The robot's rear cover has a window, 268 wide and 138 high with R28 corners, cut horizontally through its 3 mm wall. Close it with a panel that glows evenly and lies flush with the cover.

Round the window the cover leans forward 7.5° toward the top and is crowned sideways at 1,600 mm. The panel goes in from inside the cover. An LED board, 160 by 80, stands about 64 mm behind it.

Shoppers may lean a hand on the panel, and cleaners wipe it. It must not come out when pushed from outside. 300 a year.

A panel that follows a leaning, crowned cover needs forming, and 300 a year carry a simple forming tool. I use opal acrylic, which spreads the LEDs' light, drawn to 2 mm.

Opal hides the single LEDs but carries little light sideways. The window runs 54 mm past a 160 by 80 board at each end, so with that board its corners would get only about a tenth of the direct light that the middle gets. The panel glows evenly only if the LEDs cover the whole window. I therefore ask the LED board's designer for a board of its own here, 260 by 130 and centred on the window, with white walls from its edges to 3 mm short of the panel. It can keep the present screw holes, 150 by 70 apart, and with them the bracket; they then lie 8 mm above the board's middle. The stop button's lead, which rises to the deck close by, must pass under the lower wall. The panel itself stays the same. The model doesn't have this board or its walls yet, and with the present board the panel won't glow evenly.

The shape is a raised pad on a flange. The pad fills the window flush with the cover's outer face. Its sides taper 1.2° to leave the tool, so a joint of about 1 mm shows round it. Its front edge is rounded at 3.5 outside and 1.5 inside.

The flange lies against the cover's inside, 12 mm past the window on every side, so the panel measures 292 by 162. It takes the glue and centres nothing; the pad does that. A push from outside loads the glue in peel, so the flange runs right round the window.

CAD program (CadQuery, mm):

```python
"""Rear light panel."""

import cadquery as cq

WALL = 3
END_CROWN, REAR_LEAN = 1600, 7.5
REAR_PANEL, PANEL_R = (268, 138), 28      # width, height
PANEL_T, PANEL_LAP = 2, 12

width, height = REAR_PANEL


def crown(t):
    """What lies behind the crowned, leaning rear face: z is outward, y is up."""
    return (
        cq.Workplane("XZ", origin=(0, 0, -END_CROWN))
        .circle(END_CROWN - t)
        .extrude(200, both=True)
        .rotate((0, 0, 0), (1, 0, 0), -REAR_LEAN)
    )


def panel_outline(less=0):
    return cq.Sketch().rect(width - 2 * less, height - 2 * less).vertices().fillet(PANEL_R - less)


def panel_form(t):
    """A light panel's outer (t = 0) or inner side: a pad that fills the opening, on a flange that lies behind the cover."""
    pad = (
        cq.Workplane("XY", origin=(0, 0, -40))
        .placeSketch(panel_outline(0.2 + t))
        .extrude(70, taper=1.2)
        .intersect(crown(t))
        .faces(">Z")
        .edges()
        .fillet(PANEL_T + 1.5 - t)
    )
    return pad.union(crown(WALL + t))


result = (
    panel_form(0)
    .intersect(cq.Workplane("XY").box(width + 2 * PANEL_LAP, height + 2 * PANEL_LAP, 100))
    .cut(panel_form(PANEL_T))
)
```
